- Lies between a vehicle's 3 mm nose plate and a guard loop that protects an aerial from knocks. The M8 bolt that holds the nose to the frame goes through it too.
- Datum: the bolt's axis, sizes across and up.
- The bolt has a washer 16 mm across.
- The loop has two feet, 20 mm high, centred 24 mm up: one from −37 to −16 mm, one from 39 to 69 mm across. M4 screws from behind enter them at −24 and 58 mm.
- A housing wall stands at −40 mm, the nose plate's rim at 72 mm, and lamps begin 18 mm below.
- Indoor use. 24 a year, left and right sides mirrored.

A knock on the loop arrives at two M4 screws in thin sheet. The plate doubles the sheet there and links both feet to the M8 bolt, so the force goes on into the frame and does not just bend the nose.

It is a laser-cut rectangle of 3 mm S355, 107 × 46 mm. That covers both feet completely, from −37 to 70 mm, and extends 11 mm below the bolt's axis, enough for the washer's 8 mm radius. It stays clear of the wall, the rim and the lamps. The corners have a 6 mm radius.

The three holes are plain clearance holes, 9 mm for the bolt and 4.5 mm for the screws. With no countersinks or folds, the plate can be turned round for the other side, and one shape does for both.

CAD program (OpenSCAD, mm):

```openscad
/* Loop plate. Lies under a guard loop's feet and the nose's bolt; it stands about y = 0.
x is across and z up, in the vehicle's coordinates: the bolt's axis, the brief's datum, is at x = 283, z = 190. */

$fn = 96;

CLEAR = [[3, 3.4], [4, 4.5], [5, 5.5], [6, 6.6], [8, 9], [10, 11], [12, 13.5], [16, 17.5]];  // clearance holes, ISO 273
NOSE_T = 3;
NOSE_BOLT = [283, 190];
LOOP_Z = 214;
LOOP_FEET = [259, 341];
LOOP_PLATE = [246, 353, 179, 225];

// A rectangle between four limits.
module window(limits, radius) {
    translate([limits[0] + radius, limits[2] + radius])
        offset(r = radius)
            square([limits[1] - limits[0] - 2 * radius, limits[3] - limits[2] - 2 * radius]);
}

module circles(points, d) {
    for (p = points)
        translate(p)
            circle(d = d);
}

module plate() {
    rotate([90, 0, 0])
        linear_extrude(height = NOSE_T, center = true)
            difference() {
                window(LOOP_PLATE, 6);
                circles([NOSE_BOLT], lookup(8, CLEAR));
                circles([for (x = LOOP_FEET) [x, LOOP_Z]], lookup(4, CLEAR));
            }
}

plate();
```
